This is the wet front half of a small centrifugal pump on a spraying drone, 12 L/min at up to 9,000 rpm; 40,000 are needed a year. Distances run along the axis from the inlet face. The inlet is M32 x 1.5 outside, over 10 mm. The rear half closes at 36.4 with an O-ring of 41 x 1.5 and four 2.9 mm screws at radius 27.5. The impeller is 35.4 mm across and its vanes run forward to 16.8. Its fixed 4 mm spindle comes from behind, ends at 16.4 and needs support. A thrust ring, 9 x 1 mm, must be backed at 21.1, where the impeller pushes toward the inlet with up to 42 N. The outlet, at 23.4, points sideways and takes a 10 x 8 hose with an M14 x 1.5 nut, its tip 48 from the axis. Pesticide fills it.

The impeller pushes toward the inlet, just where the liquid must come in. So a three-armed spider crosses the 15 mm inlet throat. Its hub backs the thrust ring and holds the spindle's tip in a blind 4.2 mm bore.

Each arm is 1.8 mm thick and 3 mm deep. A third of 42 N on 3.3 mm of free arm gives 17 MPa, well within glass-filled polypropylene, which also resists the liquid. About 104 mm² stays open, or 1.9 m/s at 12 L/min.

The chamber's floor lies at 16.4 mm, 0.4 mm in front of the running vanes. Its wall, 37.4 mm across at the floor, widens toward the joint for draft. The joint has an O-ring groove and four lugs with 9 mm deep screw bosses.

The body is injection-moulded: one core forms chamber and spider, a second the inlet's bore, and a slide the outlet. A straight pull would strip the M32 and M14 threads, so each is formed in a ring that unscrews before the mould opens. The outlet narrows to about 6 mm where the slide's pin ends, which costs some pressure at full flow.

CAD program (CadQuery, mm):

```python
"""Pump body. Its inlet face lies at Z = 29.6, and Z runs from there to the joint.
A spider in its inlet backs the front thrust ring and steadies the spindle's tip"""

import cadquery as cq

DRAFT = 1.0
PILOT = {2.2: 1.8, 2.9: 2.3, 3.5: 2.8}  # holes for thread-forming screws
PORT_D = 32
PORT_REACH = 28
GASKET = 1.6
VOLUTE = (43, 46)
PUMP_SPLIT = 66
PUMP_D = 46
PUMP_SCREWS = (4, 27.5, 45)
OUTLET_Z = 53
OUTLET_D = 14
OUTLET_BORE = 6.8
OUTLET_REACH = 39
SPINDLE_D = 4
SPINDLE_LONG = 20
IMPELLER_BUSH = (8, 52, 59)
THRUST_RING = (9, 1)
IMPELLER_FLOAT = 0.3
SPIDER, SPIDER_Z = (3, 1.8, 8.4), IMPELLER_BUSH[1] - IMPELLER_FLOAT - THRUST_RING[1]  # in the pump's inlet: arms, their thickness, hub; the hub's face
NIPPLE_D, NIPPLE_REACH = 9, 48  # for a hose 10 x 8


def spun(corners):
    """The outline (radius, height) revolved about Z."""
    return cq.Workplane("XZ").polyline(corners).close().revolve(360, (0, 0, 0), (0, 1, 0))


def rims(*radii):
    """Picks the circular edges of these radii."""
    return lambda e: e.geomType() == "CIRCLE" and any(abs(e.radius() - r) < 1e-3 for r in radii)


def peg(d, z0, z1, draft=0.0):
    """A boss or pin on the Z axis that is d across at z0 and narrows toward z1 by the draft."""
    return cq.Workplane("XY", origin=(0, 0, z0)).circle(d / 2).extrude(z1 - z0, taper=draft)


def screw_pegs(d, z0, z1, draft):
    """A peg at each of the pump's screws."""
    count, radius, start = PUMP_SCREWS
    return (
        cq.Workplane("XY", origin=(0, 0, z0))
        .polarArray(radius, start, 360, count)
        .circle(d / 2)
        .extrude(z1 - z0, taper=draft)
    )


def outlet_peg(d, y0, y1, draft=0.0):
    """A peg on the outlet's axis, from y0 to y1."""
    return cq.Workplane("XZ", origin=(0, y0, OUTLET_Z)).circle(d / 2).extrude(y0 - y1, taper=draft)


def pump_flange(z0, z1, draft=DRAFT):
    """A pump's joint face, with four screw lugs."""
    inner, outer = 21, PUMP_SCREWS[1] + 3.8
    profile = cq.Sketch().rect(outer - inner, 2 * 3.8).vertices().fillet(3.5)
    lug = (
        cq.Workplane("XY", origin=((inner + outer) / 2, 0, z0))
        .placeSketch(profile)
        .extrude(z1 - z0, taper=draft)
    )
    flange = peg(PUMP_D + 3, z0, z1, draft)
    for k in range(PUMP_SCREWS[0]):
        flange = flange.union(lug.rotate((0, 0, 0), (0, 0, 1), PUMP_SCREWS[2] + 90 * k))
    return flange


mouth, (face, floor), (arms, thick, hub) = PORT_REACH + GASKET, VOLUTE, SPIDER

pump = (
    spun([(0, mouth), (PORT_D / 2 - 0.11, mouth), (PORT_D / 2, 40.2), (21.2, face + 1), (21.6, PUMP_SPLIT), (0, PUMP_SPLIT)])
    .edges()
    .filter(rims(21.2))
    .fillet(2)
)
pump = (
    pump.union(pump_flange(PUMP_SPLIT, PUMP_SPLIT - 3.5))
    .union(screw_pegs(6.6, PUMP_SPLIT - 1, PUMP_SPLIT - 9, DRAFT))
    .union(outlet_peg(OUTLET_D, 0, OUTLET_REACH))
    .union(outlet_peg(NIPPLE_D, OUTLET_REACH, NIPPLE_REACH, 0.6))
)

cavity = (
    spun([(0, mouth), (12.6, mouth), (12.3, face), (7.5, face), (7.6, floor), (18.7, floor), (19.1, PUMP_SPLIT), (0, PUMP_SPLIT)])
    .edges()
    .filter(rims(12.3, 18.7))
    .fillet(1)
)
groove = cq.Workplane("XY", origin=(0, 0, PUMP_SPLIT)).circle(22.5).circle(20.4).extrude(-1.15)  # groove for an O-ring 41 x 1.5
pump = (
    pump.cut(cavity)
    .cut(groove)
    .cut(outlet_peg(OUTLET_BORE, NIPPLE_REACH, 15, 0.6))
    .cut(screw_pegs(PILOT[2.9], PUMP_SPLIT, PUMP_SPLIT - 9, 0.55))
)

pump = pump.union(peg(hub, face, SPIDER_Z, DRAFT))
arm = cq.Workplane("XY", origin=(6, 0, face)).rect(6, thick).extrude(floor - face, taper=DRAFT)
for k in range(arms):
    pump = pump.union(arm.rotate((0, 0, 0), (0, 0, 1), 360 * k / arms))
pump = pump.cut(peg(SPINDLE_D + 0.2, SPIDER_Z, PUMP_SPLIT - SPINDLE_LONG - 0.5, 0.55))

result = pump
```
